What is wanted is the pivot on which a honing-stone holder rocks at the end of its arm. The holder's two cheeks are 0.8 mm thick, with outer faces 15.2 mm apart. Between them sits the arm's fork, 13.2 mm over its two 1.2 mm ears. All four holes are 3.2 mm across and in line. The holder must rock freely through about 45 degrees after fitting, so the cheeks must not be squeezed on the fork. The load is 20 N across the pivot and 7.5 N along it, in oil and abrasive grit. Production runs to 60,000 a year.

Freedom to rock matters more than strength here: 20 N shared by two sections of a 3 mm shank is about 1.4 MPa. So I choose a semi-tubular rivet, whose thin tail rolls over under a light force where a solid one would swell and clamp the cheeks.

The shank is 3 mm, with 0.2 mm of play in the holes. An oval head 5.5 mm across and 0.9 mm high bears on one cheek. The blank is 17 mm long, with a 2.1 mm bore 2.4 mm deep in its end. The tail is rolled out to 4.5 mm at a fixed 15.2 mm under the head, so the setting tool's stop, and not its force, decides the fit. The bore starts 14.6 mm from the head, which keeps the shank solid through both ears of the fork.

It is cold headed from C10C, which is ductile enough to roll, and zinc plated.

CAD program (CadQuery, mm):

```python
"""Rivet. Semi-tubular, the head's underside on z = 0. Its tail is rolled over to a fixed length, which leaves the holder free."""

import math

import cadquery as cq

EDGE = 0.5  # twice the depth of the cone that ends the bore
HOLDER_W = 15.2
RIVET_D, RIVET_HEAD, RIVET_K, RIVET_BORE, RIVET_ROLL = 3, 5.5, 0.9, 2.1, 4.5
RIVET_L, RIVET_DEEP = 17, 2.4  # before setting
rolled = True

bore, shank, head = RIVET_BORE / 2, RIVET_D / 2, RIVET_HEAD / 2
tail, floor = -HOLDER_W if rolled else -RIVET_L, RIVET_DEEP - RIVET_L

# the domed head is level at its crown
half_angle = math.atan2(RIVET_K * 3 / 4, head)
dome = head / math.sin(2 * half_angle)
dome_mid = (dome * math.sin(half_angle), RIVET_K - dome * (1 - math.cos(half_angle)))

profile = cq.Workplane("XZ").moveTo(0, floor).lineTo(bore, floor - EDGE / 2).lineTo(bore, tail)
if rolled:
    roll = (RIVET_ROLL / 2 - bore) / 2
    profile = profile.threePointArc((bore + roll, tail - roll), (RIVET_ROLL / 2, tail))

result = (
    profile.lineTo(shank, tail)
    .lineTo(shank, 0)
    .lineTo(head, 0)
    .lineTo(head, RIVET_K / 4)
    .threePointArc(dome_mid, (0, RIVET_K))
    .close()
    .revolve(360, (0, 0, 0), (0, 1, 0))
)
```
